Each rotor of a 240 g quadcopter needs a bumper, so that a flat wall met from the front, the side or between never touches the blades. Take the rotor axis as datum, x outward along the arm, z up from the shell seam.

The propeller's tips run at radius 73.5, and its blades stay above z 25. The next rotor is 163 mm away. Keep within radius 100.

You mount on the outer half (x > 0) of a round pod. From z 8.3 up, its surface is stepped in by 1.1 mm from a skin of radius 14.1 at z 8.6, 13.1 at z 13 and 11.8 at the top, z 17.3. A ring 9.2 mm across surrounds the axis up to z 17.6. At x 7.8 the roof has a dish, 4.4 mm wide with its floor at z 15.4, and a hole for a 1.4 mm thread-forming screw.

A bump brings 0.12 J. It may flex but must spring back. Owners replace it themselves. We need 240,000 a year.

A bumper that must flex and recover calls for a tough plastic, so this is PA6, injection moulded. The mould parts along the spokes' undersides and needs no slides.

The rim has an outer radius of 83.5 mm, 10 mm beyond the blade tips. It spans 65.5° each side of the arm, past the 45° at which front and side walls touch. It is thin, 1.4 mm by 3.4 mm high, and lies below the blades, so it can bend inward without meeting them.

Three spokes, 53° apart, carry it. They narrow to about 3.2 x 2.2 mm in mid-span and widen to 8.8 mm at the rim, which spreads the load into it.

A half cap with a 1 mm wall fills the pod's step and comes flush with its skin, apart from a small bead at its foot. A 4.2 mm boss drops into the dish, locates the guard and takes the single screw, whose head is partly sunk. As the rim bends inward the wall follows it, and meets the blades after 10 mm; to stop 0.12 J within that travel, the guard must push back with 12 N on average. Whether it does so, and takes 0.12 J without a lasting bend, is to be tested.

CAD program (CadQuery, mm):

```python
"""Guard."""

import math
import cadquery as cq

DRAFT = 1.5  # outer faces
RIB_DRAFT = 0.8  # ribs, bosses and holes
GAP = 0.1  # between mouldings that lie against each other
POD_UPPER = [(0, 15, 19.2, 8.2), (4.3, 14.7, 18.8, 7.9), (8.6, 14.1, 18.2, 7.5), (13, 13.1, 17.5, 7), (17.3, 11.8, 16.7, 6.4)]
POD_TOP = POD_UPPER[-1][0]
CAP_EDGE = 1.6
CAP_FOOT, CAP_WALL = 8.4, 1  # the guard's cap covers the outer half of the pod from this height
CAP_BEAD = (14.6, 1.2)  # radius and height of the bead round its foot
RING_OUTER = 9.2
GUARD_R, RIM_WALL, RIM_FOOT, RIM_TOP = 83.5, 1.4, 11, 14.4
RIM_ARC, RIM_SLANT = 65.5, 4.5  # half of the rim's arc; its ends are cut back this far at the bottom
SPOKE_PITCH = 53
SPOKE = [(12.6, 2.9, 8.5, 13), (14.2, 2.5, 8.6, 12.5), (16, 2, 9.2, 12), (19, 1.8, 9.5, 11.8), (35, 1.7, 9.4, 11.6), (55, 1.6, 9.2, 11.4), (70, 1.6, 9.8, 12), (77.5, 2, 10.6, 12.8), (81, 3.1, 11.1, 13.3), (82.6, 4.4, 11.2, 13.5)]
SMALL_CLEAR = 1.6
GUARD_SCREW, GUARD_SEAT, DISH_D, DISH_FOOT = 7.8, 16.5, 4.2, 15.4


def even(rows, count, turning=slice(0, 3)):
    """Rows at even steps, on curves that pass through the given ones and never overshoot them."""
    steps = [math.dist(a[turning], b[turning]) for a, b in zip(rows, rows[1:])]
    rates = [[(v - u) / h for u, v in zip(a, b)] for a, b, h in zip(rows, rows[1:], steps)]
    slopes = [rates[0], *([2 * p * q / (p + q) if p * q > 0 else 0 for p, q in zip(a, b)] for a, b in zip(rates, rates[1:])), rates[-1]]
    out = []
    for i in range(count):
        s, k = i * sum(steps) / (count - 1), 0
        while k < len(steps) - 1 and s > steps[k]:
            s, k = s - steps[k], k + 1
        t, h = s / steps[k], steps[k]
        out.append([(1 + 2 * t) * (1 - t) ** 2 * a + t * (1 - t) ** 2 * h * p + t * t * (3 - 2 * t) * b + t * t * (t - 1) * h * q
                    for a, b, p, q in zip(rows[k], rows[k + 1], slopes[k], slopes[k + 1])])
    return out


def spaced(points, count):
    """count + 1 points at even distances along a fine polyline."""
    run = [0]
    for a, b in zip(points, points[1:]):
        run.append(run[-1] + math.dist(a, b))
    inner, i = [], 0
    for k in range(1, count):
        s = run[-1] * k / count
        while run[i + 1] <= s:
            i += 1
        t = (s - run[i]) / (run[i + 1] - run[i])
        inner.append(tuple(a + (b - a) * t for a, b in zip(points[i], points[i + 1])))
    return [points[0], *inner, points[-1]]


def quarter(wide, high, full):
    """A quarter of a superellipse from (wide, 0) to (0, high), leaning in by the draft. full: 2 an ellipse, 4 nearly square."""
    lean = math.tan(math.radians(DRAFT)) * abs(high)
    turns = [(math.cos(k * math.pi / 400) ** (2 / full) if k < 200 else 0, math.sin(k * math.pi / 400) ** (2 / full)) for k in range(201)]
    return [((wide - lean * s) * c, high * s) for c, s in turns]


def arch(x, y0, y1, peak, base, high, full):
    """A section across x that stands on z = base from y0 to y1, and is highest (or deepest) at y = peak."""
    fine = [(peak + u, v) for u, v in quarter(y1 - peak, high, full)] + [(peak - u, v) for u, v in quarter(peak - y0, high, full)[-2::-1]]
    points = [cq.Vector(x, y, base + z) for y, z in spaced(fine, 12)]
    curve = cq.Edge.makeSpline(points, parameters=[float(k) for k in range(len(points))])
    return cq.Wire.assembleEdges([curve, cq.Edge.makeLine(points[-1], points[0])])


def barrel(inset):
    """The upper pod's round barrel, that far inside its skin."""
    top, radius = POD_TOP - inset, max(CAP_EDGE - inset, 0.5)
    side = cq.Edge.makeSpline([cq.Vector(r - inset * 1.03, 0, z * (1 - inset / POD_TOP)) for z, r, _, _ in POD_UPPER])

    # the rounded top edge touches the side where its centre lies one radius below the top
    low, high = 0.5, 1.0
    for _ in range(50):
        middle = (low + high) / 2
        if side.positionAt(middle).z + radius * side.tangentAt(middle).x < top - radius:
            low = middle
        else:
            high = middle
    way = side.tangentAt(low)
    outward = cq.Vector(way.z, 0, -way.x)
    side = side.trim(side.paramAt(0), side.paramAt(low))
    centre = side.endPoint() - outward * radius
    crown = cq.Vector(centre.x, 0, top)
    halfway = centre + (outward + cq.Vector(0, 0, 1)).normalized() * radius

    axis_top, axis_foot = cq.Vector(0, 0, top), cq.Vector(0, 0, 0)
    section = cq.Wire.assembleEdges([
        side,
        cq.Edge.makeThreePointArc(side.endPoint(), halfway, crown),
        cq.Edge.makeLine(crown, axis_top),
        cq.Edge.makeLine(axis_top, axis_foot),
        cq.Edge.makeLine(axis_foot, side.startPoint()),
    ])
    return cq.Workplane(obj=cq.Solid.revolve(section, [], 360, axis_foot, cq.Vector(0, 0, 1)))


def post(x, y, tip, root, d):
    """An upright boss, or the pin that cores a hole: d across at its tip, and wider toward its root."""
    length = root - tip
    cone = cq.Solid.makeCone(d / 2, d / 2 + length * math.tan(math.radians(RIB_DRAFT)), length, cq.Vector(x, y, tip), cq.Vector(0, 0, 1))
    return cq.Workplane(obj=cone)


def rim_end(side):
    """The wedge that slants an end of the guard's rim."""
    run = GUARD_R * math.radians(RIM_SLANT)
    slope = run / (RIM_TOP - 0.7 - RIM_FOOT)
    return (
        cq.Workplane("YZ", origin=(GUARD_R - 3, 0, 0))
        .polyline([(-side * (run + 2 * slope), RIM_FOOT - 2), (side * 0.6, RIM_FOOT - 2), (side * 0.6, RIM_TOP - 0.7 + 0.6 / slope)])
        .close()
        .extrude(4)
        .rotate((0, 0, 0), (0, 0, 1), side * RIM_ARC)
    )


r, height = CAP_BEAD
bead = (
    cq.Sketch()
    .polygon([(r - 2, CAP_FOOT), (r, CAP_FOOT), (r - 0.05, CAP_FOOT + height), (r - 2, CAP_FOOT + height), (r - 2, CAP_FOOT)])
    .vertices(cq.selectors.NearestToPointSelector((r - 0.05, CAP_FOOT + height, 0)))
    .fillet(0.5)
)
guard = barrel(0).union(cq.Workplane("XZ").placeSketch(bead).revolve(360, (0, 0), (0, 1)))

spoke = cq.Workplane(obj=cq.Solid.makeLoft([arch(x, -half, half, 0, under, top - under, 3.5) for x, half, under, top in even(SPOKE, 36, slice(0, 2))]))
for k in (-1, 0, 1):
    guard = guard.union(spoke.rotate((0, 0, 0), (0, 0, 1), k * SPOKE_PITCH))

guard = (
    guard
    .cut(barrel(CAP_WALL).cut(post(GUARD_SCREW, 0, DISH_FOOT, POD_TOP, DISH_D)))
    .intersect(cq.Workplane("XY").box(90 - GAP, 180, 20 - CAP_FOOT, centered=(False, True, False)).translate((GAP, 0, CAP_FOOT)))
    .cut(cq.Workplane("XY", origin=(0, 0, 14)).circle((RING_OUTER + 0.6) / 2).extrude(5))
    .cut(post(GUARD_SCREW, 0, GUARD_SEAT, 18, 3.2))
    .cut(cq.Workplane("XY", origin=(GUARD_SCREW, 0, 14)).circle(SMALL_CLEAR / 2).extrude(4))
)

section = (
    cq.Sketch()
    .polygon([
        (GUARD_R - RIM_WALL, RIM_FOOT),
        (GUARD_R, RIM_FOOT),
        (GUARD_R - 0.1, RIM_TOP),
        (GUARD_R - RIM_WALL + 0.1, RIM_TOP),
        (GUARD_R - RIM_WALL, RIM_FOOT),
    ])
    .vertices(">Y")
    .fillet(0.4)
)
rim = (
    cq.Workplane("XZ")
    .placeSketch(section)
    .revolve(2 * RIM_ARC, (0, 0), (0, 1))
    .rotate((0, 0, 0), (0, 0, 1), -RIM_ARC)
    .cut(rim_end(1))
    .cut(rim_end(-1))
)

result = guard.union(rim)
```
